- Holds the free end of an 8 mm ball screw at the end away from the motor.
- Datum: the point on the base's floor below the screw's axis; mm.
- Bearing 13 outside, 5 wide, axis 10.5 above the floor. Its middle lies 1.5 nearer the motor than the floor's bore, and it enters from the motor's side. It must slide along the axis as the screw warms, and carries only a small radial load.
- The floor has a 5 H7 bore, 2.5 deep, on the centre line, with M2.5 screws from below at 6.5 either side, reaching 4 above the floor. The screws have 0.2 of play each way.
- The support must be able to square itself on the bearing before it is tightened.
- The moving table passes over it through a channel 20 wide, with its roof 20 above the floor.
- Dry room; 600 a year.

The table's channel sets the outline: 18 wide and 19.5 high leaves 1 mm a side and 0.5 above. The upper corners are chamfered by 2. Around the 13 mm bore that keeps 2.5 of metal at the sides and top.

The bore is H7 and runs straight through the 10 mm thickness with no shoulder, so the 5 mm bearing can slide. A small chamfer leads it in.

One peg, 4.99 across and 2 long, sets the support on the centre line. A single round peg fixes the place but not the angle, so the support can turn within the screws' play and square itself. Two blind M2.5 threads take the screws from below.

I mill it from 6061-T6 and anodise it black. The bore's H7 and the peg's 4.99 are sizes after anodising, as a layer 0.01 thick closes the bore by about 0.01, over half of its 0.018 tolerance. Foot and peg are set from the finished bore, because their distance to it sets the screw's height and line.

The model, in FreeCAD:

```python
"""Far support. z = 0 lies 5.5 below the base's floor, and y = 0 is the face toward the motor."""

import FreeCAD as App
import Part
from FreeCAD import Vector

PITCH = {2: 0.4, 2.5: 0.45, 3: 0.5, 4: 0.7}
TAP_DRILL = {2: 1.6, 2.5: 2.05, 3: 2.5, 4: 3.3}
AXIS_Z = 16

FLOOR_Z = 5.5
BEARING_D = 13
LEAD_IN = 0.3
SUPPORT_W, SUPPORT_T, SUPPORT_TOP, SUPPORT_CHAMFER = 18, 10, 25, 2
SUPPORT_SCREWS = [(-13 / 2, SUPPORT_T / 2), (13 / 2, SUPPORT_T / 2)]
SUPPORT_THREAD = 4.7
PEG_D, PEG_L, PEG_PLAY = 5, 2, 0.01  # a peg under the support sets it on the base's centre line


def drill_depth(m, thread):
    return round(thread + 1.5 * PITCH[m] + 0.05, 1)


def tap_blind(m, thread):
    d, depth = TAP_DRILL[m], drill_depth(m, thread)
    return Part.makeCylinder(m / 2, thread).multiFuse([
        Part.makeCylinder(d / 2, depth),
        Part.makeCone(d / 2, 0, 0.3 * d, Vector(0, 0, depth)),  # the drill's point
    ])


half_w = SUPPORT_W / 2
outline = Part.makePolygon([
    Vector(-half_w, 0, FLOOR_Z),
    Vector(-half_w, 0, SUPPORT_TOP - SUPPORT_CHAMFER),
    Vector(-half_w + SUPPORT_CHAMFER, 0, SUPPORT_TOP),
    Vector(half_w - SUPPORT_CHAMFER, 0, SUPPORT_TOP),
    Vector(half_w, 0, SUPPORT_TOP - SUPPORT_CHAMFER),
    Vector(half_w, 0, FLOOR_Z),
    Vector(-half_w, 0, FLOOR_Z),
])
support = Part.Face(outline).extrude(Vector(0, SUPPORT_T, 0))

peg_r = (PEG_D - PEG_PLAY) / 2
peg_bottom = Vector(0, SUPPORT_T / 2, FLOOR_Z - PEG_L)
peg = Part.makeCylinder(peg_r, PEG_L - LEAD_IN, peg_bottom + Vector(0, 0, LEAD_IN))
peg_tip = Part.makeCone(peg_r - LEAD_IN, peg_r, LEAD_IN, peg_bottom)
support = support.multiFuse([peg, peg_tip])

# H7, no shoulder: the bearing floats
bore_start, along_y = Vector(0, 0, AXIS_Z), Vector(0, 1, 0)
bore = Part.makeCylinder(BEARING_D / 2, SUPPORT_T, bore_start, along_y)
bore_lead_in = Part.makeCone(BEARING_D / 2 + LEAD_IN, BEARING_D / 2, LEAD_IN, bore_start, along_y)
support = support.cut(bore).cut(bore_lead_in)

for x, y in SUPPORT_SCREWS:
    support = support.cut(tap_blind(2.5, SUPPORT_THREAD).translated(Vector(x, y, FLOOR_Z)))

result = support.removeSplitter()
Part.show(result)
```
